In a small crank press, this pin joins the connecting link to the ram. Positions run from the ram's middle plane, positive to the rear.

1. The ram holds the pin at one end only, in a 16.00 mm bore through a wall from -17.95 to -5.3 mm. The pin goes in from the front and must stay fixed there.
2. The link turns on the pin in a greased bronze bush, 16.00 mm bore, from -5 to +17 mm. It swings about 19° each way, 97 times a minute.
3. A fixed plate closes the front at -18 mm, and the press frame stands behind at +18 mm. The pin moves up and down between them and may touch neither.
4. Crimping thrust is 20 kN. A round seat in the ram, under the link's 30 mm eye, can take it, but has 0.10 mm of play on the diameter: if the pin has less in its bush, it touches first and must bear it all.
5. 120 a year.

Held at one end, the pin is a short cantilever. The link's middle is 11.3 mm from the wall, so 20 kN would make 226 N m, or 584 MPa in its 15.80 mm section. 42CrMo4 hardened through to 54 HRC would bear that, and wears little in the bush. The weak spot is the ram: its bore's edge would see about 20,000 / (16 × 11) × (1 + 6 × 18 / 11) = 1,230 MPa. The ram's steel, tempered 42CrMo4, yields at about 700 MPa, so the bore would spread and the pin work loose. A running part of 15.95 mm, with 0.05 mm of play in the bush, would bring this about, so it measures 15.80 mm. With 0.20 mm of play, the link's eye lands first on its seat, which cups 25 mm of its width, at 20,000 / (25 × 22) = 36 MPa, and the pin only has to lift the ram. Between pushing and lifting, the link has 0.15 mm of slack; the crimp is made with it closed.

The pin has two diameters. The front 11 mm measure 16.025 mm and are pressed into the ram. Behind a taper 1 mm long, the rest measures 15.80 mm. It slips through the ram's bore, so only the last 11 mm need force. The taper ends at -5.5 mm, just inside the wall, so the thicker seat can't rub on the link.

It runs from -17.5 to +17 mm, leaving 0.5 mm to the front plate and 1 mm to the frame. Both ends have chamfers of 0.6 mm, and the rear one leads the pin in. The taper leads in the pressed seat, as a sharp step there would shave the ram's bore. The pin is turned, hardened, then ground on both diameters and the taper.

The part in FreeCAD (millimetres):

```python
"""Wrist pin."""

import FreeCAD as App
import Part
from FreeCAD import Vector

PLAY = 0.2  # more than the 0.10 of the link's eye on its seat, which so takes the thrust
DRIVEN = 0.025
LEAD_IN = 1  # taper between the pressed seat and the running part

FRAME_Y = (18, 225)
WRIST_PIN = 16
LINK_Y = (-5, 17)

start = -FRAME_Y[0] + 0.5
step = LINK_Y[0] - 0.5
end = LINK_Y[1]

driven = Part.makeCylinder((WRIST_PIN + DRIVEN) / 2, step - LEAD_IN - start, Vector(0, 0, start))
taper = Part.makeCone((WRIST_PIN + DRIVEN) / 2, (WRIST_PIN - PLAY) / 2, LEAD_IN, Vector(0, 0, step - LEAD_IN))
running = Part.makeCylinder((WRIST_PIN - PLAY) / 2, end - step, Vector(0, 0, step))
pin = driven.fuse(taper).fuse(running).removeSplitter()

# chamfers both ends
rims = [e for e in pin.Edges if min(abs(e.CenterOfMass.z - start), abs(e.CenterOfMass.z - end)) < 0.01]
result = pin.makeChamfer(0.6, rims)
Part.show(result)
```
